The thumb of a robot hand is worked by a nylon 6 strip, 4 x 0.6 mm. Its lower end has to hook onto a post on a swinging arm, and you design the fitting.

The post is 4 mm in diameter. Its neck is 1.7 mm long, between the arm's flat face and a 6 mm flange, and the fitting goes on before the post is screwed down. Over the stroke the fitting swivels 73° on the post, and it must both pull and push without lost motion. The strip lies flat, parallel to the arm's face, and leaves straight up from the post.

If the thumb is blocked at half stroke, the strip pulls with about 95 N. The strip's length is marked on each hand at assembly, and only then is the fitting joined to it, so the joint must be quick and permanent. No grease, dry rooms, 600 a year.

Joining at a mark, on the bench, points to ultrasonic welding, and that asks for the strip's own plastic, nylon 6. It also runs dry on a metal post.

The eye is 1.5 mm thick in a 1.7 mm neck, so it swivels freely but can't tilt much. The hole is 4.1 mm, which keeps the lost motion to 0.1 mm.

Around the hole the eye is 7.2 mm wide. The two sides have 2 x 1.55 x 1.5 = 4.65 mm², so 95 N gives 20 MPa on average. Above, it narrows to a 5.8 mm neck that ends 8 mm from the hole's centre.

The strip lies in a groove 4.2 mm wide and 0.6 deep, which stops 0.45 mm short of the hole and leaves the full thickness round it. The weld is 4.5 mm long: 95 N on 18 mm² is about 5 MPa.

For 600 a year I mill it from taped-down sheet. A mould wouldn't pay.

The model, in CadQuery:

```python
"""Thumb eye. The eye at the lower end of the thumb's strip. Its origin is the centre of its hole."""

import cadquery as cq

STRIP_WIDTH, STRIP = 4, 0.6  # the nylon strip's width and thickness
EYE = 1.5
EYE_NECK = 5.8
GROOVE_WIDTH = STRIP_WIDTH + 0.2
POST = 4
EYE_PLAY, THUMB_EYE_WIDTH, THUMB_EYE_TOP, THUMB_LAP = 0.1, 7.2, 8, 4.5

x = THUMB_EYE_WIDTH / 2
eye = (
    cq.Workplane("XZ")
    .moveTo(x, 0)
    .lineTo(x, 1)
    .lineTo(EYE_NECK / 2, x)
    .lineTo(EYE_NECK / 2, THUMB_EYE_TOP)
    .lineTo(-EYE_NECK / 2, THUMB_EYE_TOP)
    .lineTo(-EYE_NECK / 2, x)
    .lineTo(-x, 1)
    .lineTo(-x, 0)
    .threePointArc((0, -x), (x, 0))
    .close()
    .extrude(EYE)
    .edges("|Y")
    .filter(lambda e: e.Center().z > 0.5)
    .fillet(1.2)
)

hole = cq.Workplane("XZ").circle((POST + EYE_PLAY) / 2).extrude(EYE)

groove = (
    cq.Workplane("XZ", origin=(0, -EYE, THUMB_EYE_TOP))
    .rect(GROOVE_WIDTH, 2 * THUMB_LAP + 2)
    .extrude(-STRIP)
    .edges("|Y")
    .fillet(1.1)
)

result = eye.cut(hole).cut(groove)
```
